- Meters granules of 4 mm out of a drone's hopper, from shut to fully open in a quarter turn.
- Datum: the upright axis on which it turns.
- Above: a steel plate with two opposite openings. Each spans 80° between radii of 13 and 38 mm.
- Below: a ring-shaped nylon seat out to a radius of 13 mm, 5.5 mm under the plate. A round boss, 21 mm across, stands up through it.
- Drive: a steel pinion with 36 teeth of module 1 and 20° pressure angle, 60 mm from the datum, at right angles to the line through the middles of the plate's openings. It gives 1 N m at most, and opens the gate counter-clockwise, seen from above.
- The chute's wall is at a radius of 54 mm. Three screw bosses on it, 120° apart, reach in to a radius of 43.5 mm.
- Granules press with about 8 N on the openings. Dust gets everywhere, and there is no lubricant.
- 2,000 a year.

The gate is a flat valve and its own gear. The distance of 60 mm and the 36-tooth pinion call for 84 teeth of module 1, so 1 N m becomes 2.3 N m. That puts 2.3 / 0.042 = 55 N on the teeth.

Two windows match the plate's, each 80° wide between radii of 13 and 38 mm. The solid sectors between them span 100°, so when shut they overlap every opening by 10° at each side.

Only 28 teeth are cut. They span 116°, which covers the quarter turn with about three teeth to spare at each end. The rest of the rim stays at the root circle.

Acetal slides dry on steel and nylon and doesn't corrode. It is 5 mm thick, which leaves 0.5 mm of play in height, and its 21.5 mm hole runs loosely on the boss, so that dust doesn't jam it. As every edge is upright, a laser cuts the whole part from sheet without a mould.

The part in build123d (millimetres):

```python
"""Gate, drawn shut, its underside at z = 0. The pinion is toward -X, and the plate's openings are toward +Y and -Y."""

import math
from build123d import *

GATE_T = 5
GATE_TEETH = 84
GATE_WINDOW = (13, 38, 80)
GATE_PIVOT = 21
Z = Vector(0, 0, 1)
CUT = Mode.SUBTRACT


def sin(a):
    return math.sin(math.radians(a))


def cos(a):
    return math.cos(math.radians(a))


def grown(points, grow):
    """A polygon's corners, and the radii that some of them have, with every side moved outward by so much."""
    c = [Vector(*p[:2]) for p in points]
    sides = list(zip(c, c[1:] + c[:1]))
    ways, out = [(b - a).normalized() for a, b in sides], grow * math.copysign(1, sum(a.cross(b).Z for a, b in sides))
    return [(*tuple(at + (a + b).cross(Z) * (out / (1 + a.dot(b))))[:2], *[r + out * math.copysign(1, a.cross(b).Z) for r in p[2:]]) for p, at, a, b in zip(points, c, ways[-1:] + ways, ways)]


def outline(points, r=0, grow=0):
    """A polygon, grown by so much; a third number rounds that corner, r rounds all."""
    points = grown(points, grow) if grow else points
    with BuildSketch() as s:
        Polygon(*[p[:2] for p in points], align=None)
        for p in points:
            if len(p) > 2:
                fillet(s.vertices().sort_by_distance((*p[:2], 0))[0], p[2])
        if r:
            fillet(s.vertices(), r)
    return s.sketch


def rod(at, way, d, length, mode=Mode.ADD):
    add(Solid.make_cylinder(d / 2, length, Plane(at, z_dir=way)), mode=mode)


def windows(middle):
    inner, outer, span = GATE_WINDOW
    with BuildSketch() as s:
        Circle(outer)
        Circle(inner, mode=CUT)
        for turn in (90, 270):
            add(outline([(0, 0), *[(3 * outer * cos(middle + turn + a), 3 * outer * sin(middle + turn + a)) for a in (span / 2 - 90, 90 - span / 2)]]), mode=CUT)
        fillet(s.vertices(), 2)
    return s.sketch


def gear_teeth(teeth, angles):
    """Involute teeth of module 1 at these angles, with 0.2 of backlash, on their root circle."""
    pitch = teeth / 2
    base, root = pitch * cos(20), pitch - 1.25
    involute = lambda r: math.degrees(math.tan(a := math.acos(min(base / r, 1))) - a)
    half = lambda r: math.degrees((math.pi / 2 - 0.2) / teeth) + involute(pitch) - involute(r)
    flank = [(r, half(r)) for r in (root - 0.3, pitch - 0.2, pitch + 1)]
    with BuildSketch() as s:
        Circle(root)
        for a in angles:
            left, right = ([(r * cos(a + k * h), r * sin(a + k * h)) for r, h in flank] for k in (1, -1))
            add(Face(Wire([Edge.make_three_point_arc(*right), Edge.make_line(right[-1], left[-1]), Edge.make_three_point_arc(*left[::-1]), Edge.make_line(left[0], right[0])])))
    return s.sketch


with BuildPart() as p:
    extrude(gear_teeth(GATE_TEETH, [180 - k * 360 / GATE_TEETH for k in range(-3, 25)]), GATE_T, dir=Z)
    extrude(windows(0), GATE_T, dir=Z, mode=CUT)
    rod((0, 0, 0), Z, GATE_PIVOT + 0.5, GATE_T, CUT)

result = p.part
```
